Inside a sealed bay, a radio that sheds 6 W and two circuit boards need something to sit on and to cool them. It hangs under a round cover and has to pass a 112 mm opening with it. Origin on the cover's axis, in mm.

From above come three M3 posts at (0, 45) and (±22.5, 6). Below hang the boards, on M3 posts at (±34, ±26). The radio lies on top, 34 x 52, centred at (0, 8), with M3 threads in its base at (±12, -12) and (±12, 28). A satellite receiver, 22 square, is glued on at (0, -38).

Two cables come down at (±24, -36), through grommets that need 16 mm holes. Two thin cables from the radio go down at (-15, 49) and (-11, 49). Everything on it weighs under 0.4 kg. The air is still and may be damp. We build 500 a year.

With 6 W to shed into still air, the tray is the radio's heat sink first and a shelf second. A 108 mm disc leaves 2 mm all round in the opening and has about 0.018 m² of surface on its two sides. At 10 W/m²K the radio runs some 33 K above the air in the bay.

It is 2 mm 5052 sheet, laser-cut and left flat. The load is only a few newtons, so it needs no folds. Anodising helps it radiate and protects it from damp.

Eleven 3.4 mm holes take the posts and the radio's screws. The two 16 mm grommet holes leave 2.7 mm of metal to the rim. The radio's thin cables pass through a 14 mm wide notch that is open at the edge, so they can be laid in with their plugs already on.

The model, in OpenSCAD:

```openscad
// Tray. Carries the boards, and is the radio's heat sink.

$fn = 96;

CLEARANCE_HOLE = 3.4;  // M3, ISO 273, medium
CAMERA_Y = 19;
PORT_AT = [-24, -36];
POWER_AT = [24, -36];
RADIO_Y = 8;
RADIO_HOLE_PITCH = [24, 40];
TRAY_D = 108;
TRAY_THICK = 2;
TRAY_POST_PCD = 52;
TRAY_NOTCH = [-13, 49];
GROMMET_SEAT = 16;
BOARD_HOLE_PITCH = [68, 52];
eps = 0.01;

// Points spaced evenly on a circle.
function ring_of(count, diameter, start = 0) =
    [for (k = [0 : count - 1])
        let (t = start + 360 * k / count)
        diameter / 2 * [cos(t), sin(t)]];

SIDES = [-1, 1];
TRAY_POSTS = [for (p = ring_of(3, TRAY_POST_PCD, 90)) [p.x, CAMERA_Y + p.y]];
BOARD_POSTS = [for (sx = SIDES, sy = SIDES)
    [sx * BOARD_HOLE_PITCH.x / 2, sy * BOARD_HOLE_PITCH.y / 2]];
RADIO_SCREWS = [for (sx = SIDES, sy = SIDES)
    [sx * RADIO_HOLE_PITCH.x / 2, RADIO_Y + sy * RADIO_HOLE_PITCH.y / 2]];

module rounded_rectangle(size, r) {
    offset(r = r)
        square([size.x - 2 * r, size.y - 2 * r], center = true);
}

module tray() {
    linear_extrude(height = TRAY_THICK)
        difference() {
            circle(d = TRAY_D, $fn = 288);
            for (p = concat(TRAY_POSTS, BOARD_POSTS, RADIO_SCREWS))
                translate(p) circle(d = CLEARANCE_HOLE);
            for (p = [PORT_AT, POWER_AT])
                translate(p) circle(d = GROMMET_SEAT);
            translate(TRAY_NOTCH + [0, 7])
                rounded_rectangle([14, 28], 5);
        }
}

tray();
```
